This is the soft part of a 100 mm suction cup for flat glass, sheet and hot mouldings; we need 5,000 a year. It surrounds a primed metal disc, 78 mm across and 4 mm thick. Heights count from the disc's underside. A connector is fitted later through the disc's centre: its 14 mm boss rests on the disc's bare top, and a flat ring out to 16.8 mm stops at +4.75 mm, where it must seal. Its lower end is closed with a tool from below, needs 12.4 mm free at the disc and ends at -0.6 mm.

The lip may reach down to -12 mm. It must seal on work 2 degrees out of square and hold 334 N at 0.6 bar of vacuum, with up to 0.7 bar applied. Air must reach the whole chamber, thin sheet must stay flat, and temperatures run from -20 to 150 °C.

Silicone stays soft at -20 °C and survives 150 °C. I compression mould it round the disc in a simple two-part tool.

Holding 334 N at 0.06 N/mm² takes an 84.1 mm circle, so the lip's root is on 85 mm and the lip flares to 100 mm. The roof lies 5 mm above the free lip. Twelve ribs, 1 mm high, support the sheet and leave air channels; their squash needs testing. They reach radius 40, so the geometry allows 2.5 degrees of tilt: (50 + 40) × sin 2.5° is just under the 4 mm stroke.

Above the disc is a 1 mm skin with a 14.5 mm hole, which clears the boss by 0.25 mm all round. The connector's ring squeezes that skin by a quarter. Below, the port widens from 12.4 mm to about 18 mm, which lets the tool in and the core out. The side wall has 2 degrees of draft.

The part in FreeCAD (millimetres):

```python
"""Cup body. Silicone body with its sealing lip, moulded round the disc before the connector is fitted.

Z counts up from the plane of the free lip; the disc's underside, the brief's zero, is at Z = 7.5.
"""

import math
import FreeCAD as App
import Part
from FreeCAD import Vector

LIP_D = 100
LIP_EDGE_H = 1.2
LIP_LAND = 0.3  # the flat that first touches the work
BODY_D = 85
BODY_FOOT_Z = 7.5
BODY_TOP_Z = 12.5
BODY_DRAFT = 2
BODY_EDGE_R = 1.5
BODY_FOOT_R = 1
SKIN = 1  # depth of the silicone over the disc
SKIN_HOLE_D = 14.5  # leaves the disc bare for the connector's boss, and the squeezed skin room to bulge
ROOF_Z = 5  # roof of the vacuum chamber
ROOF_R = 6  # blend of roof and lip
PORT_R = 1  # blend of roof and port
RIBS = 12  # under the roof, out to the lip's root: they carry the work and leave the air a way
RIB_TURN = 8
RIB_TO, RIB_W = 40, 2
RIB_FROM, RIB_H, RIB_R = 11, 1, 0.5
DISC_D = 78
DISC_T = 4  # as rolled, +-0.15
DISC_HOLE_D = 10  # reamed H7
GRIP = 2.8  # +-0.05 from the top face down to the 90 degree countersink
DISC_TOP_Z = BODY_TOP_Z - SKIN
DISC_Z = DISC_TOP_Z - DISC_T
COUNTERSINK_H = DISC_T - GRIP
COUNTERSINK_D = DISC_HOLE_D + 2 * COUNTERSINK_H
PORT_D = COUNTERSINK_D + 2 * (DISC_Z - ROOF_Z)  # the countersink's cone runs on through the roof


def blend(before, corner, after, radius):
    """Start, middle and end of the arc that rounds a corner."""
    a = (before - corner).normalize()
    b = (after - corner).normalize()
    half = a.getAngle(b) / 2
    reach = radius / math.tan(half)
    middle = corner + (a + b).normalize() * (radius / math.sin(half) - radius)
    return corner + a * reach, middle, corner + b * reach


port = (PORT_D / 2, ROOF_Z)
lip_root = (BODY_D / 2, ROOF_Z)
foot = (BODY_D / 2, BODY_FOOT_Z)
top_edge = (BODY_D / 2 - (BODY_TOP_Z - BODY_FOOT_Z) * math.tan(math.radians(BODY_DRAFT)), BODY_TOP_Z)

# Roof, lip, wall and top, round the room that the disc takes
section = [port, lip_root, (LIP_D / 2 - LIP_LAND, 0), (LIP_D / 2, 0), (LIP_D / 2, LIP_EDGE_H), foot, top_edge,
           (SKIN_HOLE_D / 2, BODY_TOP_Z), (SKIN_HOLE_D / 2, DISC_TOP_Z), (DISC_D / 2, DISC_TOP_Z),
           (DISC_D / 2, DISC_Z), (COUNTERSINK_D / 2, DISC_Z)]
radii = {port: PORT_R, lip_root: ROOF_R, top_edge: BODY_EDGE_R}
points = [Vector(x, 0, z) for x, z in section]
corners = []
for i, corner in enumerate(section):
    if corner in radii:
        corners.append(blend(points[i - 1], points[i], points[(i + 1) % len(points)], radii[corner]))
    else:
        corners.append((points[i],))
edges = []
for i, corner in enumerate(corners):
    if len(corner) == 3:
        edges.append(Part.Arc(*corner).toShape())
    edges.append(Part.LineSegment(corner[-1], corners[(i + 1) % len(corners)][0]).toShape())
profile = Part.Face(Part.Wire(edges))
cup = profile.revolve(Vector(0, 0, 0), Vector(0, 0, 1), 360)

# Blend of wall and lip
foot_edges = [e for e in cup.Edges
              if isinstance(e.Curve, Part.Circle) and abs(e.Curve.Radius - BODY_D / 2) < 1e-5]
cup = cup.makeFillet(BODY_FOOT_R, foot_edges)

# Support ribs under the roof
r = RIB_W / 2
a = Vector(RIB_FROM + r, -r, ROOF_Z)
b = Vector(RIB_TO - r, -r, ROOF_Z)
c = Vector(RIB_TO - r, r, ROOF_Z)
d = Vector(RIB_FROM + r, r, ROOF_Z)
slot = Part.Wire([
    Part.LineSegment(a, b).toShape(),
    Part.Arc(b, Vector(RIB_TO, 0, ROOF_Z), c).toShape(),
    Part.LineSegment(c, d).toShape(),
    Part.Arc(d, Vector(RIB_FROM, 0, ROOF_Z), a).toShape(),
])
rib = Part.Face(slot).extrude(Vector(0, 0, -RIB_H))
rib = rib.makeFillet(RIB_R, [e for e in rib.Edges if abs(e.CenterOfMass.z - (ROOF_Z - RIB_H)) < 1e-5])
ribs = [rib.rotated(Vector(0, 0, 0), Vector(0, 0, 1), RIB_TURN + i * 360 / RIBS) for i in range(RIBS)]

result = cup.fuse(ribs)
Part.show(result)
```
